Job: keep a 12 mm timing belt from walking off a small toothed wheel. One of these goes on each end of the wheel, so we need 100,000 a year.

The wheel's end face is the datum. There the teeth reach 25.9 mm across and the groove floors 21.6 mm. A neck of 21 mm diameter stands 1.8 mm out from that face; its last 0.6 mm is later spread to 21.8 mm to hold this part. Nothing may stand out past the neck's end.

The two end faces are 14.5 mm apart. The belt's back runs at about 29.4 mm diameter. It touches the part lightly and must slide back in without catching an edge. The wheel turns both ways at up to 5,000 rpm, and has to pass a 50 mm bore with this part on.

A thin ring in these numbers is a press job: 5052-H32 strip, 1.2 mm thick, blanked, dished and pierced. Tumbling then takes off the burrs that would cut the belt. The thickness is what the neck leaves under its spread edge, 1.8 - 0.6 mm.

The bore is 21.1 mm, so the ring drops over the neck with 0.05 mm a side, and the spread edge overlaps it by 0.35 mm. It lies flat as far as the tooth tips.

From there it flares outward at 10° to 32 mm, 1.3 mm beyond the belt's back. The gap between two rings grows from 14.5 to 15.6 mm at the rim, which leads a wandering belt back in. The flare adds 0.54 mm, so the ring is 1.74 mm deep overall and stays within the neck's 1.8 mm.

CAD program (CadQuery, mm):

```python
"""Pulley flange."""

import math
import cadquery as cq

PULLEY_TEETH, BELT_PITCH, PITCH_LINE = 17, 5, 0.57
RIM_D, RIM_T, RIM_FLARE = 32, 1.2, 10
NECK_D = 21
NECK_PLAY = 0.1
PULLEY_PITCH_D = PULLEY_TEETH * BELT_PITCH / math.pi
PULLEY_D = PULLEY_PITCH_D - 2 * PITCH_LINE


def tan(degrees):
    return math.tan(math.radians(degrees))


def half_section(*corners):
    """Half the section of a round piece, from its (radius, z) corners."""
    return cq.Workplane("XZ").polyline(corners).close()


def rim_corners(inner, outer):
    """A pulley flange's side toward the belt: flat over the teeth, then flared."""
    return [(inner, 0), (PULLEY_D / 2, 0), (outer, (outer - PULLEY_D / 2) * tan(RIM_FLARE))]


face = rim_corners((NECK_D + NECK_PLAY) / 2, RIM_D / 2)
rim = half_section(*face, *[(r, z + RIM_T) for r, z in face[::-1]]).revolve(360, (0, 0, 0), (0, 1, 0))

result = rim
```
